In the outer rotor of a magnetic coupling, something has to keep a bearing in its seat and also guard the magnets when the rotor is slid on or off.

Zero is the bearing's rear face; distances in mm. The seat round it is 42.01 across and runs on to 9. The outer ring may be touched outside 38.5 and needs a trace of end play; the inner ring stands still and must stay clear.

At 9 begins a steel yoke, 31 long and bored 38.5, with eight magnets 30 long, flush with its front. Their inner faces lie at radius 15.85. The part is to be held by this group.

Through the middle passes a fixed stainless vacuum wall, 29.6 across, with bearing seats of 29.98. The magnets drag the rotor sideways against it during fitting, and it must not be scored. The field must pass freely. It is baked at 120 °C, in air. 300 a year.

Brass lets the field pass and slides on stainless steel without scoring it. Being on the air side, it can do no harm in the vacuum.

The part is a head with a thin sleeve. The head is 41.8 mm across and 8.9 mm long, which leaves the bearing 0.1 mm of end play. A recess 38.5 mm across and 1 mm deep keeps it off the inner ring. Its back face is bonded to the yoke.

The sleeve lies under the magnets along the whole yoke. At 31.4 mm outside it leaves 0.15 mm for glue and the magnets' tolerance. At 30.4 mm inside it runs 0.4 mm clear of the wall, and still passes the 29.98 mm seats. Its own wall is 0.5 mm, so little of the magnetic gap is lost. A 1 mm bevel in front eases it along.

To keep so thin a sleeve round, it is bored while the tube is thick and then turned outside in the same chucking.

The model, in FreeCAD:

```python
"""Spacer.

z = 0 is the head's front face, 0.1 behind the bearing's rear face; +z runs back, towards the yoke.
Names ending in _AT count from a point 75 in front of the bearing's rear face.
"""

import FreeCAD as App
import Part
from FreeCAD import Vector

EDGE = 0.3  # broken edges
BEVEL = 1  # lead-in at the front of the sleeve's bore
LOOSE = 0.2
AIR_OD, AIR_W = 42, 7  # 6806
AIR_LIP = 38.5  # bore of a shoulder that touches only the outer ring
RING_PLAY = 0.1
MAGNET_L = 30
MAGNET_AT = 84
YOKE_L = MAGNET_L + 1  # longer at the back, so that nothing behind the yoke can bear on the brittle magnets
FRONT_AIR_AT = 68
SPACER_D, SPACER_AT, SPACER_RECESS = AIR_OD - LOOSE, FRONT_AIR_AT + AIR_W + RING_PLAY, 1
LINER_D, LINER_BORE = 31.4, 30.4  # 0.15 under the magnets, for their tolerance and the epoxy
SPACER_L = MAGNET_AT - SPACER_AT
SPACER_OUT = [(SPACER_D, 0, EDGE), (SPACER_D, SPACER_L), (LINER_D, SPACER_L), (LINER_D, SPACER_L + YOKE_L)]
SPACER_IN = [(AIR_LIP, 0), (AIR_LIP, SPACER_RECESS), (LINER_BORE, SPACER_RECESS, BEVEL), (LINER_BORE, SPACER_L + YOKE_L, 0.2)]


def half_section(outside, inside):
    """The half section of a turned piece; corners are (diameter, z) or (diameter, z, chamfer)."""
    corners = outside + inside[::-1]
    points = [Vector(d / 2, 0, z) for d, z, *_ in corners]
    outline = []
    for i, (point, corner) in enumerate(zip(points, corners)):
        if len(corner) == 3:
            size = corner[2]
            for neighbour in (points[i - 1], points[(i + 1) % len(points)]):
                outline.append(point + (neighbour - point).normalize() * size)
        else:
            outline.append(point)
    return Part.Face(Part.makePolygon(outline + outline[:1]))


spacer = half_section(SPACER_OUT, SPACER_IN).revolve(Vector(0, 0, 0), Vector(0, 0, 1), 360)

result = spacer
Part.show(result)
```
